The last sheet of a servo motor's stator stack must end the stack flat against a bracket and keep the next stack from hooking on, without a tool of its own. About the shaft axis it surrounds a 75 mm eight-pole rotor, holds a winding of 36 coils with two coil sides to a slot (42 wires of 0.85 mm), matches brackets that are octagons 126 mm across flats, passes four M5 bolts in alternate corners on a 127 mm circle, and grips 4 mm knurled pins in the others on a 129 mm circle. The sheet before it carries eight tabs of 4 x 3 mm, 0.25 mm proud, on a 119 mm circle, 11.25° from the corners; each sheet is turned 90° from the last, the field alternates at 200 Hz, and 20,000 are needed a year.

A progressive die stamps it from 0.5 mm M400-50A, the same die that makes the other sheets. Only the interlocks differ: here they are pierced through. The last tabs sink 0.25 mm into these holes, so the end stays flat, and with no tabs of its own the sheet parts one stack from the next.

The bore is 76.2 mm, for a gap of 0.6 mm. The 36 teeth are 3.6 mm wide with parallel sides, so the flux density stays even along them. Each slot has about 58 mm² for 23.8 mm² of copper, and a 2 mm mouth that lets the wire in. Behind the slots 9.9 mm of iron is left at the flats.

Because the stack turns 90° at every sheet, every hole pattern repeats at 90°: four pin holes, although each end uses two. The bolt holes are 5.6 mm.

The part in CadQuery (millimetres):

```python
"""Stator end sheet."""

import math
import cadquery as cq

FLATS, CORNER_R = 126, 3
TIE_CIRCLE, TIE_TURN, PIN_TURN = 127, 22.5, 67.5
PIN_CIRCLE = 129
PIN_HOLE = 4
SHEET_T = 0.5
INTERLOCK, INTERLOCK_CIRCLE, INTERLOCKS = (4, 3), 119, 8  # each lies along the flux
BORE_D, SLOTS, TOOTH_W, SLOT_MOUTH, SLOT_SHOULDER, SLOT_END_R = 76.2, 36, 3.6, 2, 39.3, 2.6
SLOT_ANGLE = 360 / SLOTS
SLOT_LEAN = math.radians(SLOT_ANGLE / 2)
SLOT_END = (SLOT_END_R + TOOTH_W / 2) / math.sin(SLOT_LEAN)
SHEET_HOLE = 5.6


def polar(radius, angle):
    return radius * math.cos(math.radians(angle)), radius * math.sin(math.radians(angle))


def circle_of(diameter, count, start=0):
    return [polar(diameter / 2, start + 360 * k / count) for k in range(count)]


def octagon(flats, corner, thickness):
    """The body's outline, with rounded corners, as a plate."""
    corners = circle_of(flats / math.cos(math.pi / 8), 8, 22.5)
    return cq.Workplane("XY").polyline(corners).close().extrude(thickness).edges("|Z").fillet(corner)


TIE_HOLES, PIN_HOLES = circle_of(TIE_CIRCLE, 4, TIE_TURN), circle_of(PIN_CIRCLE, 4, PIN_TURN)


def slot_half(x):
    """Half the width of a stator slot at x from the axis."""
    return x * math.tan(SLOT_LEAN) - TOOTH_W / 2 / math.cos(SLOT_LEAN)


def slot_cutter(start):
    """A slot with parallel teeth beside it and a round end, from x = start, and its mouth to the bore."""
    touch = (SLOT_END - SLOT_END_R * math.sin(SLOT_LEAN), SLOT_END_R * math.cos(SLOT_LEAN))
    return (
        cq.Workplane("XY")
        .moveTo(start - 2, -SLOT_MOUTH / 2)
        .lineTo(start, -SLOT_MOUTH / 2)
        .lineTo(start, -slot_half(start))
        .lineTo(touch[0], -touch[1])
        .threePointArc((SLOT_END + SLOT_END_R, 0), touch)
        .lineTo(start, slot_half(start))
        .lineTo(start, SLOT_MOUTH / 2)
        .lineTo(start - 2, SLOT_MOUTH / 2)
        .close()
        .extrude(SHEET_T)
    )


slot = slot_cutter(SLOT_SHOULDER).val()
slots = cq.Workplane("XY").polarArray(0, 0, 360, SLOTS).eachpoint(lambda loc: slot.moved(loc))

sheet = (
    octagon(FLATS, CORNER_R, SHEET_T)
    .faces(">Z")
    .workplane(origin=(0, 0, 0))
    .hole(BORE_D)
    .pushPoints(TIE_HOLES)
    .hole(SHEET_HOLE)
    .pushPoints(PIN_HOLES)
    .hole(PIN_HOLE)
    .polarArray(INTERLOCK_CIRCLE / 2, TIE_TURN / 2, 360, INTERLOCKS)
    .rect(INTERLOCK[1], INTERLOCK[0])
    .cutBlind(-SHEET_T)
    .cut(slots)
)

result = sheet
```
